- Keeps a drone's battery from sliding along its tray; one stands at each end.
- Tray: flat, 3 mm thick, 66 mm wide at the front stop and 108 at the rear one. Slots can be cut in it.
- Battery: 183 long, 87 wide, 76 high, 2.54 kg, with edges of 3 mm radius. Two straps hold it down.
- The crew changes it by hand through a hatch above: they tip it up 3 degrees about its front lower edge, slide it back over the rear stop and lift it out.
- Load: 75 N along the tray, from a 3 g shock.
- Dry inside the fuselage, 0 to 40 °C.
- 300 a year, two to an aircraft.

Height is what matters. Tipping the battery 3 degrees raises its rear edge by 183 x sin 3° = 9.6 mm, so a stop 8 mm high lets it pass with 1.6 mm to spare. It still stands 5 mm above the battery's rounded lower edge.

I laser-cut it from 3 mm birch plywood, 50 mm wide. Two tabs, each 14 mm wide and 3 mm long, go through the tray and are glued, so nothing projects below. They stand 14 mm to each side of the middle.

With 75 N acting about 5.5 mm up, bending at the tabs is 75 x 5.5 / 42 = 10 MPa. Thin birch plywood carries that easily along its face grain, where it bears some 60 MPa, but across it three-ply board bears little more than 10 MPa. So the face grain must run up through the tabs, not along the 50 mm, and the cutting drawing has to say so. The upper corners are rounded to 3 mm, to spare hands and battery wrapping. The piece is symmetrical, so front and rear are the same.

The part in build123d (millimetres):

```python
"""Battery stop. Stands across the tray on two tabs."""

from build123d import *

Z = Vector(0, 0, 1)
CUT = Mode.SUBTRACT
PLY = 3
SLIP = 0.1  # play in a glued slot, a side
TAB_W = 14
STOP_W = 50
STOP_H = 8
STOP_TAB_Y = 14


def plate(sketch, thickness=PLY):
    with BuildPart() as part:
        extrude(sketch, thickness / 2, both=True, dir=Z)
    return part.part


def tabs(spots, length, width, mode=Mode.ADD):
    """Tabs on the sketch at hand, or the slots that take them."""
    play = 2 * SLIP * (mode == CUT)
    with Locations(*spots):
        Rectangle(length + play, width + play, mode=mode)


with BuildSketch() as sketch:
    Rectangle(STOP_W, STOP_H, align=(Align.CENTER, Align.MIN))
    fillet(sketch.vertices().group_by(Axis.Y)[-1], 3)
    tabs([(side * STOP_TAB_Y, 0) for side in (1, -1)], TAB_W, 2 * PLY)

result = plate(sketch.sketch)
```
